In a toy drone's nose, an infrared emitter shines out through a dark window, with its receiver 5.4 mm to the side. Light reflected inside the window must not reach that receiver. Design the part that stops it.

Datum: the emitter's axis, where it leaves the circuit board's front face.

1. The window's inner face is 7.15 mm from the board at 3.5 mm below the axis, and 4.75 mm at 3 mm above it. These distances vary by a few tenths between craft.
2. Free room round the axis: 2 mm toward the receiver, 1.85 mm away from it, 1.65 mm above, 2.25 mm below.
3. Leave the light an opening of at least 2.2 mm across by 1.6 mm high.
4. It must not push the window out of its snap fit; keep the force near 2 N.
5. It is fitted by hand before the window. Yearly need: 100,000.

Any gap at the window lets reflected light through, and the distance varies, so the part has to be soft and always squeezed. I choose a tube of black silicone.

Its mouth is cut to the window's slope and stands 0.6 mm too long all over. On the axis that is 0.6 mm in 6.5 mm, or 9%. With about 8.5 mm² of section and a soft grade of some 2 MPa, it presses with 1.6 N.

Outside it is 3.6 mm wide and 3.7 mm high, which just fits the room. The bore is 2.5 x 1.8 mm. I set the outside 0.25 mm low, so the wall is 1.2 mm below the emitter and 0.7 mm above. The sloping window throws its reflection downward, and the thick wall lies there.

The tube is 7.2 mm long at the bottom and 5.9 mm at the top, so the fitter can see which way it goes. The gate sits at the board end and leaves the sealing mouth clean.

The part in FreeCAD (millimetres):

```python
"""Emitter sleeve. The soft black tube from the nose board to the window, which keeps the emitter's light off the receiver; at its free length.

X points away from the receiver, Y from the window back to the board, and Z up. The emitter's axis leaves the board's front face at (2.85, -64, 60.2)."""

import FreeCAD as App
import Part
from FreeCAD import Vector

NOSE_Y = -69.5
SENSOR_HALF = 4.7
EMITTER_AT = (2.85, 60.2)
BAFFLE_EDGE = [(-69.8, 55.2), (-70.95, 56.7), (-68.55, 63.2)]
SLEEVE_SIZE, SLEEVE_BORE, SLEEVE_DROP = (3.6, 3.7), (2.5, 1.8), 0.25  # round the emitter; its thick wall lies below, where the sloping window reflects
BAFFLE_GAP, SLEEVE_SQUEEZE = 0.2, 0.6  # BAFFLE_EDGE, in y and z, lies 0.2 short of the window's inner face; the free sleeve runs 0.6 past that face
NOSE_BOARD_Y = -63
NOSE_BOARD_T = 1


def around(u, v, width, height, radius, start, end):
    """A bar along Y from start to end, centred on x = u and z = v, with its long edges rounded."""
    bar = Part.makeBox(width, end - start, height, Vector(u - width / 2, start, v - height / 2))
    return bar.makeFillet(radius, [e for e in bar.Edges if e.BoundBox.YLength > (end - start) / 2])


(x, z), board = EMITTER_AT, NOSE_BOARD_Y - NOSE_BOARD_T
mouth = [(y - BAFFLE_GAP - SLEEVE_SQUEEZE, level) for y, level in BAFFLE_EDGE[1:]]
corners = [Vector(0, y, level) for y, level in [*mouth[::-1], *((board, level) for _, level in mouth)]]

part = around(x, z - SLEEVE_DROP, *SLEEVE_SIZE, 0.8, NOSE_Y - 3, board)
part = part.common(Part.Face(Part.makePolygon(corners + corners[:1])).extrude(Vector(SENSOR_HALF, 0, 0)))
part = part.cut(around(x, z, *SLEEVE_BORE, 0.5, NOSE_Y - 3, board))

result = part
Part.show(result)
```
